Three of these hold a motor's speed sensor, 4,500 a year: while loose they let a fitter turn it by 5 degrees each way to time it, and once tight they must keep it still under vibration. The sensor's round flange, 47.95 across, stands 2 proud of the shield's rear face, which is the datum, and the sensor's body behind the flange is 45 across. Each clamp sits on an M3 screw, at radius 27.5 from the sensor's axis, inside a dry housing.

A round, stepped clamp works in any position, so the fitter has nothing to line up. The 9.5 rim reaches in to radius 22.75. That overlaps the flange by 1.2 and still clears the sensor's body by 0.25.

Below it a 6.5 heel stands on the shield. I make the heel 1.9 long against the flange's 2. The rim therefore grips first, and the heel tips onto the shield as the screw draws. A heel of full height could take the screw's force and leave the sensor loose.

The rim is 2 thick, and the hole is 3.4. The clamp is turned from free-cutting steel and zinc plated. Heel and rim are cut in one chucking, because the 0.1 difference is what makes it work.

CAD program (CadQuery, mm):

```python
"""Sensor clamp. Its rim bears on the tachogenerator's flange; its heel, at z = 0, tips onto the rear shield as the screw draws."""

import cadquery as cq

TACHO_FLANGE_T = 4
TACHO_SEAT_DEPTH = 2
CLAMP_D = 9.5
CLAMP_HEEL_D = 6.5
CLAMP_T = 2
CLAMP_HEEL_L = TACHO_FLANGE_T - TACHO_SEAT_DEPTH - 0.1  # short, so that the rim grips first
CLEAR_M3 = 3.4

heel = cq.Workplane("XY").circle(CLAMP_HEEL_D / 2).circle(CLEAR_M3 / 2).extrude(CLAMP_HEEL_L)
rim = (
    cq.Workplane("XY")
    .workplane(offset=CLAMP_HEEL_L)
    .circle(CLAMP_D / 2)
    .circle(CLEAR_M3 / 2)
    .extrude(CLAMP_T)
)

result = heel.union(rim)
```
